A 12.7 mm gas tube runs up a wall panel with its axis 35 mm in front of a 2 mm sheet tray, and this support carries it there, together with a separate cap that closes over the tube from the front. From that axis, the tray has two 4.5 mm holes 11 mm either side, for M4 screws that reach 6 mm past its face, and the cap's two M4 screws stand at the same 11 mm and reach 7 mm behind the axis; tube nuts leave 24 mm of length along the tube, and the tray is flat for 72 mm across. The tube must lie in the open support during assembly and be gripped once the cap is on, a careless push on a valve may put 120 N on the support at the tube's axis, along or across the tube, and 3,000 a year are needed.

The support is a plain block, 32 mm wide and 12 mm along the tube, sawn from 304 bar and milled. An open half-round groove of 12.7 mm lets the tube be laid in from the front.

The block's top face stops 0.25 mm short of the tube's axis. With a cap made the same way, 0.5 mm stays open between them, so the screws press on the tube and not face on face.

Both pairs of M4 threads are blind, 9.5 mm deep, and stand 11 mm off the axis. That leaves 2.6 mm of metal between thread and groove, and 3 mm outside.

The worst push is along the tube, where the block is only 12 mm deep: 120 x 35 / 6 = 700 N, or 350 N in each tray screw. On 8.8 mm² that is 40 MPa, so 12 mm is enough, and it takes half of the 24 mm between the nuts.

The model, in build123d:

```python
"""Standoff large."""

import math
from types import SimpleNamespace as Sizes
from build123d import *

AXIS_H = 35  # tube axis over the tray's face
STANDOFF = Sizes(w=32, t=12, screws=22, cap=9, gap=0.5, tapped=9.5, recess=7.6, recess_depth=4)
HALF_TUBE = Sizes(d=12.7, wall=1.2, bend=38)
COARSE = {1.6: 0.35, 2: 0.4, 4: 0.7, 5: 0.8, 6: 1}  # pitch by screw size
DRILL_SLOPE = math.tan(math.radians(20))  # of a 140 degree point
UPWARD = (Align.CENTER, Align.CENTER, Align.MIN)


def outline(plane, *points):
    """A closed outline. (u, v, r) rounds that corner; (u, v, um, vm) is reached by an arc through (um, vm)."""
    with BuildSketch(plane) as sketch:
        with BuildLine():
            for a, b in zip(points, points[1:] + points[:1]):
                if len(b) == 4:
                    ThreePointArc(a[:2], b[2:], b[:2])
                elif math.dist(a[:2], b[:2]) > 1e-6:
                    Line(a[:2], b[:2])
        make_face()
        for u, v, r in (p for p in points if len(p) == 3):
            fillet(sketch.vertices().sort_by_distance((u, v, 0))[0], r)
    return sketch.sketch


def section(*points):
    """The half section of a piece that is turned about Z, as (radius, z)."""
    return outline(Plane.XZ, *points)


def steps(*rows):
    """Section points of diameters in a row, each given as (diameter, from, to)."""
    return [(d / 2, z) for d, *ends in rows for z in ends]


def core(d, pitch):
    """The tap drill."""
    return round(20 * (d - pitch)) / 20


def drilling(plane, d, depth, at=(0, 0)):
    """The room that a drill leaves under a plane, to the depth of its full diameter."""
    with BuildPart() as room:
        revolve(section((0, 0), *steps((d, 0, -depth)), (0, -depth - DRILL_SLOPE * d / 2)), Axis.Z)
    return plane * Pos(*at) * room.part


def tapped_holes(plane, d, depth, *places):
    """Blind holes under a plane, threaded to that depth and drilled two pitches deeper."""
    pitch = COARSE[d]
    with BuildPart() as room:
        add(drilling(Plane.XY, core(d, pitch), depth + 2 * pitch))
        extrude(discs(Plane.XY, d), -depth)
    return [plane * Pos(*at) * room.part for at in places]


def discs(plane, d, *places):
    with BuildSketch(plane) as sketch:
        with Locations(*(places or [(0, 0)])):
            Circle(d / 2)
    return sketch.sketch


def level(z):
    return Plane.XY.offset(z)


def across_flow(y):
    return Plane.ZX.offset(y)


def underside(z):
    """Looks down; its Y is the piece's -Y."""
    return Plane((0, 0, z), (1, 0, 0), (0, 0, -1))


STANDOFF_SCREWS = ((-STANDOFF.screws / 2, 0), (STANDOFF.screws / 2, 0))
tube = HALF_TUBE

with BuildPart() as part:
    with Locations((0, 0, -AXIS_H)):
        Box(STANDOFF.w, STANDOFF.t, AXIS_H - STANDOFF.gap / 2, align=UPWARD)
    extrude(discs(across_flow(0), tube.d), STANDOFF.t, both=True, mode=Mode.SUBTRACT)
    add(tapped_holes(level(-STANDOFF.gap / 2), 4, STANDOFF.tapped, *STANDOFF_SCREWS), mode=Mode.SUBTRACT)  # for the cap
    # For the screws from behind the tray
    add(tapped_holes(underside(-AXIS_H), 4, STANDOFF.tapped, *STANDOFF_SCREWS), mode=Mode.SUBTRACT)

result = part.part
```
